A lamp must come off the side of an underwater vehicle with a straight screwdriver, from outside. An adapter is needed between the lamp's clamp and the plastic side plate.

Datum: the clamp's front screw; aft and up are positive, in mm.
- The clamp's flat foot has M3 threads at (0, 0) and (10, 0). It spans -4.5 to 14.5 aft and -13.5 to 22 up. Its screws come from the plate's side; their heads lie in 6 mm holes in the plate.
- The plate has flush M3 inserts at (20.5, -10) and (42.5, 20).
- The lamp's axis is 11 up, and 18 out from the clamp's foot.
- The lamp weighs 0.11 kg and may take a knock of 50 g, or 54 N.
- Port and starboard lamps use the same part.
- Sea water; 1,000 a year.

The clamp's own screws can't be reached once the lamp is on, so the adapter is fixed to the lamp first and then held by two screws that lie clear of it.

A flat plate is enough, and the same one turned over serves the other side. It is laser cut from 2 mm 6061, tumbled and anodised. Its four holes are 3.4 mm, for M3.

A knock of 54 N at 18 mm gives about 970 N mm. Across some 30 mm of plate, 2 mm thick, that is about 50 MPa, well under the metal's yield. The side plate backs it as well.

The outline runs 4.5 mm outside the centres of the outermost holes, which leaves 2.8 mm of metal. It is carried up to 24.5 mm above the datum so that it backs the top of the clamp's foot, which would otherwise rock on its two low screws. Overall it is 51.5 by 39 mm. Because the inserts are flush, the screws tighten metal on metal, and creep in the plastic doesn't loosen them.

CAD program (FreeCAD, mm):

```python
"""Lamp bracket. Drawn flat: x is the vehicle's y, aft, and y is its z, up. The clamp's front screw, the brief's datum, lies at (46.5, -10)"""

import FreeCAD as App
import Part
from FreeCAD import Vector

BRACKET_T = 2
BRACKET_EDGE = 4.5
LAMP_AT = (85.5, 28, 1)
CLAMP_Z = (14, 33)
CLAMP_SCREW_Z = -11
CLAMP_SCREW_PITCH = 10
LAMP_EARS = [(67, -20), (89, 10)]  # y and z of the bracket's screws on the plate, under and behind the lamp
CLEAR = {2: 2.4, 2.5: 2.9, 3: 3.4, 4: 4.5, 5: 5.5, 6: 6.6}
SIDES = (1, -1)
CLAMP_Y = LAMP_AT[1] + sum(CLAMP_Z) / 2
CLAMP_SCREWS = [(CLAMP_Y + s * CLAMP_SCREW_PITCH / 2, LAMP_AT[2] + CLAMP_SCREW_Z) for s in SIDES]


def bracket_outline(corners, screws):
    """An even edge round the corners, and holes for M3."""
    points = [Vector(x, y, 0) for x, y in corners]
    outline = Part.Face(Part.makePolygon(points + points[:1])).makeOffset2D(BRACKET_EDGE)
    holes = [Part.Face(Part.Wire(Part.makeCircle(CLEAR[3] / 2, Vector(x, y, 0)))) for x, y in screws]
    return outline.cut(holes).Faces[0]


(lower, upper), front = LAMP_EARS, CLAMP_SCREWS[1]
sketch = bracket_outline([front, lower, (upper[0], lower[1]), upper, (front[0], upper[1])], [*LAMP_EARS, *CLAMP_SCREWS])

result = sketch.extrude(Vector(0, 0, BRACKET_T))
Part.show(result)
```
